When a tracked rover turns on the spot, the ground pushes its tracks sideways and tries to fold the legs under the frame. Your part stiffens the front corner between a leg and the front cross rail, against a moment of 130 N m.

Take the frame's outer top corner, seen from the front, as datum. The cross rail's face is 30 mm high and runs inward, starting 30 mm from the datum. The leg's face is 30 mm wide and runs down, starting 30 mm below it. Both faces are flush, the leg's with the 0.91 mm aluminium cover that wraps it. Each has an 8 mm slot on its centre line, 15 mm from the outer edge, that takes M6 nuts. The cover has 6.6 mm holes over the leg's slot, 50 and 100 mm below the datum. A bumper block starts 117 mm below the datum. The part is used on the left and the right corner, in rain and mud. We need 24 a year.

A flat plate across both faces works in its own plane, where sheet is stiffest. It needs no bend, and turned over it fits the other corner. I cut it by laser from 3.04 mm 5052, then tumble and anodise it.

Each arm has two 6.6 mm holes, 50 and 100 mm from the datum, on the slot's centre line. Over that 50 mm, 130 N m puts 2.6 kN on a screw. It bears on the sheet with 2,600 / (6 × 3.04) = 143 MPa, under the yield of about 190.

The arms are 115 mm long, which stays clear of the bumper block. A straight edge joins their 30 mm wide ends, so the plate is still 95 mm deep at the inner screws, where bending is only about 32 MPa. The corners are rounded to 3 mm.

The part in build123d (millimetres):

```python
"""Gusset. The origin is the datum; x runs inward along the cross rail, and y down the leg."""

import math
from build123d import *

bracket_t = 3.04
clear = {3: 3.4, 4: 4.5, 5: 5.5, 6: 6.6, 8: 9}
bar = 30
gusset_size, gusset_holes = 115, (50, 100)


def outline(corners, plane=Plane.XY):
    """A closed sketch through corners (x, y) or (x, y, radius)."""
    ends = []
    for before, here, after in zip(corners[-1:] + corners[:-1], corners, corners[1:] + corners[:1]):
        point, radius = Vector(here[:2]), here[2] if len(here) > 2 else 0
        back, on = (Vector(before[:2]) - point).normalized(), (Vector(after[:2]) - point).normalized()
        half = math.radians(back.get_angle(on)) / 2
        leg = radius / math.tan(half)
        crown = point + (back + on).normalized() * (radius / math.sin(half) - radius) if radius else None
        ends.append((point + back * leg, crown, point + on * leg))
    with BuildSketch(plane) as sketch:
        with BuildLine():
            for (start, middle, end), following in zip(ends, ends[1:] + ends[:1]):
                if middle is not None:
                    ThreePointArc(start, middle, end)
                if (following[0] - end).length > 1e-6:
                    Line(end, following[0])
        make_face()
    return sketch.sketch


def pad(sketch, way, start, end, mode=Mode.ADD):
    """Extrudes a sketch along a direction, from start to end."""
    extrude(sketch.moved(Location(Vector(way) * start)), amount=end - start, dir=way, mode=mode)


def rounds(way, points, d, start, end, mode=Mode.ADD):
    """Cylinders along x, y or z from start to end; points gives the two other coordinates, in the order x, y, z."""
    plane = {RIGHT: Plane.YZ, AHEAD: Plane.XZ, UP: Plane.XY}[way]
    with BuildSketch(plane) as sketch:
        with Locations(*points):
            Circle(d / 2)
    pad(sketch.sketch, way, min(start, end), max(start, end), mode)


def holes(way, points, d, start, end):
    rounds(way, points, d, start, end, Mode.SUBTRACT)


RIGHT, AHEAD, UP = (1, 0, 0), (0, 1, 0), (0, 0, 1)
gusset_points = [(d, bar / 2) for d in gusset_holes] + [(bar / 2, d) for d in gusset_holes]

# Ties a front leg to the front rail
with BuildPart() as gusset:
    pad(outline([(0, 0, 3), (gusset_size, 0, 3), (gusset_size, bar, 3), (bar, gusset_size, 3), (0, gusset_size, 3)]), UP, 0, bracket_t)
    holes(UP, gusset_points, clear[6], 0, bracket_t)

result = gusset.part
```
